At one end of a belt-driven guide the idler pulley sits between two cheeks, and its axle rides in two blocks that slide lengthwise in the cheeks' windows. We need the piece that closes this end and lets a fitter tension the belt from outside. Each cheek is 20 mm wide and 58.5 mm high, their outer faces are 70 mm apart, and a 1.5 mm cover lies on top. Measured from the underside and the middle, each cheek's end has M4 threads at ±25 mm across, 7 and 53 mm up. M5 screws pass through it at 22 and 38 mm up, into the blocks. The belt pulls the idler away with up to 2,100 N: it is tensioned to 700 N a strand, so that it doesn't run slack at the drive's peak of 700 N, and that peak adds up to 350 N to each of the two strands there. Nothing may stand out at the end, where hoses and sleeves pass. Output is 180 a year.

A flat plate across both cheeks will do, 70 × 60 mm, which brings its top level with the cover.

Four M4 screws hold it to the cheeks, and four M5 screws pull the blocks toward it. Each of these carries up to 2,100 / 4 = 525 N. Their heads sit right over the cheeks' solid ends, so the plate is squeezed there and hardly bent.

The heads set the thickness. An M5 head is 5 mm high and is sunk 5 mm; at 8 mm the plate keeps 3 mm under it. The M4 heads are sunk 4.4 mm and keep 3.6 mm. Everything ends flush.

6061-T6 is milled in two set-ups and anodised against the wet. All eight counterbores are on one face, so they are made in one clamping and the two hole patterns stay true to each other.

CAD program (OpenSCAD, mm):

```openscad
// Tension plate.

$fn = 96;

CLEAR_4 = 4.5;
CLEAR_5 = 5.5;
SINK_4 = 8;
SINK_5 = 9.5;
AXIS_Z = 30;
END_W = 70;
END_H = 60;
END_PLATE_T = 8;
CHEEK_T = 20;
CHEEK_Y = (END_W - CHEEK_T) / 2;
END_SCREWS = 23;
TENSION_SCREWS = 8;
eps = 0.01;

// A screw hole through the plate, sunk from its outer face.
module counterbore(clear, sink, sunk) {
    rotate([0, 90, 0]) {
        translate([0, 0, -eps])
            cylinder(d = clear, h = END_PLATE_T + 2 * eps);
        translate([0, 0, END_PLATE_T - sunk])
            cylinder(d = sink, h = sunk + eps);
    }
}

module end_screws(offset) {
    for (y = [-CHEEK_Y, CHEEK_Y], z = [-offset, offset])
        translate([0, y, AXIS_Z + z])
            children();
}

module end_plate() {
    difference() {
        translate([0, -END_W / 2, 0])
            cube([END_PLATE_T, END_W, END_H]);
        end_screws(END_SCREWS)
            counterbore(CLEAR_4, SINK_4, 4.4);
    }
}

difference() {
    end_plate();
    end_screws(TENSION_SCREWS)
        counterbore(CLEAR_5, SINK_5, 5);
}
```
